Two hooks, 200,000 a year, each hold one leg of a toy robot in against its spring until a rocker lifts them. Each turns on a 3.2 mm trunnion, in a space 4 mm wide; measured from the trunnion's axis, the leg's rib pushes toward the axis with 7.9 N at 23.5 mm ahead, and the rib's top is 3.4 mm below. The rocker's bar lies under the hook, 7 to 10 mm ahead and level with the axis, and tilts by 7.5°; a coil spring with a 4.2 mm bore presses down with 2 N at 16 mm ahead and 3 mm above, and a leg that is pushed home must lift its hook by itself, without the rocker, and without grease.

Dry sliding under a lasting load points to acetal, and a flat profile 3.6 mm wide is moulded simply, parted down its middle.

The rib pushes along the hook, so it is a strut: a beam 3 mm deep from a 6 mm eye to a tooth at its end. The tooth reaches 5.3 mm below the axis and overlaps the rib by 1.9 mm. At 7.5° the end rises 23.5 × sin 7.5° = 3.1 mm and clears it. The holding face falls back toward the axis by 0.3 mm over its 2 mm of height, so the push, square to it, passes 23.5 × 0.3 / 2 − 3.4 = 0.1 mm above the axis. It does not draw the hook down, but lifts it with about 1 N mm. The coil spring holds against that with 2 × 16 = 32 N mm, and with it in place the latch cannot creep open.

Behind the holding face the tooth has a ramp of about 34°, by which a returning rib lifts the hook off the bar. A 3.5 mm pip keeps the spring in place. The off-centre push bends the beam with 7.9 × 4.9 / 5.4 = 7 MPa, which acetal bears for long storage.

The model, in OpenSCAD:

```openscad
// Hook.
// Turns on the rocker's trunnion and lies on its bar; the leg's rib lifts it
// alone, by its ramp. Its origin is on the trunnion's axis; ahead is -x, and
// up is +z

$fn = 96;

PLAY = 0.1;  // a side at a face
LATCH_FACE = 144.5;
LATCH_TOP = 33.2;
CATCH = [168, 36.5];
CATCH_SPRING_X = 152;
TRUNNION_D = 3.2;
HOOK_HALF = 1.8;
HOOK_R = 3;
HOOK_BITE = 2;

SPRING_PEG_H = 3;
SPRING_PEG_DRAFT = 5;
eps = 0.01;

face = LATCH_FACE - CATCH[0];
top = LATCH_TOP - CATCH[1];

// Each point is [x, z, corner radius]
side = [
    [face - 0.3, HOOK_R, 1],
    [face, top, 0],
    [face + 0.3, top - HOOK_BITE, 0],
    [face + 1, top - HOOK_BITE, 0],
    [face + 4.4, top + 0.3, 0],
    [face + 5.5, 0, 1.5],
    [0, 0, 0],
    [0, HOOK_R, 0]
];

function xy(p) = [p[0], p[1]];
function unit(v) = v / norm(v);

// The points of the arc that rounds corner p between its neighbours a and b
function arc(a, p, b, r, steps = 24) =
    let (
        u = unit(a - p),
        v = unit(b - p),
        half = acos(u * v) / 2,
        centre = p + unit(u + v) * r / sin(half),
        enter = p + u * r / tan(half) - centre,
        start = atan2(enter[1], enter[0]),
        sweep = sign(u[1] * v[0] - u[0] * v[1]) * (180 - 2 * half)
    )
    [for (i = [0 : steps])
        let (t = start + sweep * i / steps)
        centre + r * [cos(t), sin(t)]];

function rounded(points) =
    let (n = len(points))
    [for (k = [0 : n - 1])
        let (p = points[k])
        each p[2] > 0
            ? arc(xy(points[(k + n - 1) % n]), xy(p), xy(points[(k + 1) % n]), p[2])
            : [xy(p)]];

module profile() {
    difference() {
        union() {
            polygon(rounded(side));
            circle(r = HOOK_R);
        }
        circle(d = TRUNNION_D + 2 * PLAY);
    }
}

module spring_peg() {
    r = HOOK_HALF - PLAY / 2;
    translate([CATCH_SPRING_X - CATCH[0], 0, HOOK_R - eps])
        cylinder(
            h = SPRING_PEG_H + eps,
            r1 = r + eps * tan(SPRING_PEG_DRAFT),
            r2 = r - SPRING_PEG_H * tan(SPRING_PEG_DRAFT)
        );
}

module hook() {
    union() {
        rotate([90, 0, 0])
            linear_extrude(height = 2 * HOOK_HALF, center = true)
                profile();
        spring_peg();
    }
}

hook();
```
